A servo motor has to drive an HTD 8M toothed belt, 20 mm wide with 85 teeth, round a 56-tooth wheel 164.7 mm away, and this part is the belt's small end. All distances are from the motor's flange face. The shaft is 24 mm across and 42 mm long, with a key 8 mm wide standing 3 mm proud from 8 to 38 mm. The belt's middle runs at 57.5 mm.

The belt is already in place when the motor slides in from behind through a 132 mm opening; the wheel guides the belt's front edge only. Peak torque is about 21 N m and speed up to 5,200 rpm, dry, with many reversals. One goes in each robot, 1,000 a year.

Belt length, centre distance and a 56-tooth wheel leave 30 teeth, so the toothed face is 75 mm across. The pull is only 21 / 0.038 = 550 N and the belt runs dry, so plain C45 will do without hardening. The blank is turned, the grooves are milled and the seats ground.

The belt's middle runs 15.5 mm beyond the shaft's end. A 48 mm hub therefore reaches back to 6 mm from the motor and grips the shaft over nearly its whole length, while the toothed rim overhangs. Past the shaft the bore opens to 34 mm.

There is one flange, 85 mm across, at the rear. The front stays open, so the pinion can enter the waiting belt, and the flange guides the edge that the wheel doesn't. The face is 21 mm wide for the 20 mm belt. An M6 set screw in the hub stops it creeping along the shaft. The bore slides on with 0.02 mm of play, so the hub is also bonded to the shaft with retaining compound, against fretting under the belt's pull.

The part in FreeCAD (millimetres):

```python
"""A5 pinion. Z runs along the shaft, away from the motor, whose flange face lies at z = -205 (ARM_REAR)."""

import math
import FreeCAD as App
import Part
from FreeCAD import Vector

EDGE = 0.5


def polar(radius, angle, about=(0, 0)):
    return about[0] + radius * math.cos(math.radians(angle)), about[1] + radius * math.sin(math.radians(angle))


WRIST_MOTOR = dict(shaft=24, shaft_length=42, key=8)
KEY_HIGH = 3
ARM_REAR = -205
PINION_TEETH = 30
BELT = dict(pitch=8, cord=0.69)  # 680-8M-20
PULLEY = dict(groove=2.6, tip=1, flange=2, rim=5)  # grooves to ISO 13050, H8M; the pinion's flange guides the belt's rear edge
STAGE = (-158, -137)  # where the pinion's toothed face begins and ends along Z
PINION_BACK = ARM_REAR + 6
SET_SCREW_AT = ARM_REAR + 16


def spun(points):
    """A solid of revolution about Z through (diameter, z) points."""
    corners = [Vector(d / 2, 0, z) for d, z in points]
    face = Part.Face(Part.makePolygon(corners + corners[:1]))
    return face.revolve(Vector(0, 0, 0), Vector(0, 0, 1), 360)


def pulley_d(teeth):
    return round(BELT["pitch"] * teeth / math.pi - 2 * BELT["cord"], 2)


def flange_d(teeth):
    return round(pulley_d(teeth)) + 2 * PULLEY["rim"]


def groove_flank(teeth):
    """Three points of the rounded tip beside a pulley's groove on +X, from the outside inward."""
    centres = pulley_d(teeth) / 2 - PULLEY["tip"]
    turn = 2 * math.degrees(math.asin((PULLEY["groove"] + PULLEY["tip"]) / (2 * centres)))
    return [polar(PULLEY["tip"], a, polar(centres, turn)) for a in (turn, -45, turn / 2 - 90)]


def belt_grooves(teeth, mouth, floor):
    """The toothed face of a pulley, from its open end down to its flange."""
    d = pulley_d(teeth)
    step = 360 / teeth
    flank = [Vector(x, y, floor) for x, y in groove_flank(teeth)]
    other = [Vector(p.x, -p.y, floor) for p in flank]
    bottom = Vector(d / 2 - PULLEY["tip"] - PULLEY["groove"], 0, floor)
    land = Vector(*polar(d / 2, step / 2), floor)
    following = Vector(*polar(1, step, (0, 0)), 0)
    following = Vector(
        other[0].x * following.x - other[0].y * following.y,
        other[0].x * following.y + other[0].y * following.x,
        floor,
    )
    tooth = [
        Part.Arc(other[0], other[1], other[2]).toShape(),
        Part.Arc(other[2], bottom, flank[2]).toShape(),
        Part.Arc(flank[2], flank[1], flank[0]).toShape(),
        Part.Arc(flank[0], land, following).toShape(),
    ]
    edges = [e.rotated(Vector(0, 0, 0), Vector(0, 0, 1), k * step) for k in range(teeth) for e in tooth]
    return Part.Face(Part.Wire(edges)).extrude(Vector(0, 0, mouth - floor))


def motor_pinion(teeth, hub):
    z0, z1 = STAGE
    shaft, key = WRIST_MOTOR["shaft"], WRIST_MOTOR["key"]
    end = ARM_REAR + WRIST_MOTOR["shaft_length"] + 2
    rim, back = flange_d(teeth), z0 - PULLEY["flange"]

    # hub and flange
    body = spun([
        (hub - 2 * EDGE, PINION_BACK),
        (hub, PINION_BACK + EDGE),
        (hub, back),
        (rim - 2 * EDGE, back),
        (rim, back + EDGE),
        (rim, z0),
        (0, z0),
        (0, PINION_BACK),
    ])
    body = body.fuse(belt_grooves(teeth, z1, z0)).removeSplitter()

    # bore, wider beyond the shaft's end
    wide = shaft + 10
    bore = spun([
        (shaft + 2 * EDGE, PINION_BACK),
        (shaft, PINION_BACK + EDGE),
        (shaft, end - EDGE),
        (shaft + 2 * EDGE, end),
        (wide, end),
        (wide, z1 - EDGE),
        (wide + 2 * EDGE, z1),
        (0, z1),
        (0, PINION_BACK),
    ])
    body = body.cut(bore)

    # keyway
    reach = shaft / 2 + KEY_HIGH + 0.3
    body = body.cut(Part.makeBox(reach, key, end - PINION_BACK, Vector(0, -key / 2, PINION_BACK)))

    # M6 set screw, through the hub's wall into the bore
    mouth, floor = -hub / 2 - 1, 3 - shaft / 2
    screw = Part.makeCylinder(6 / 2, floor - mouth, Vector(mouth, 0, SET_SCREW_AT), Vector(1, 0, 0))
    return body.cut(screw).removeSplitter()


result = motor_pinion(PINION_TEETH, 48)
Part.show(result)
```
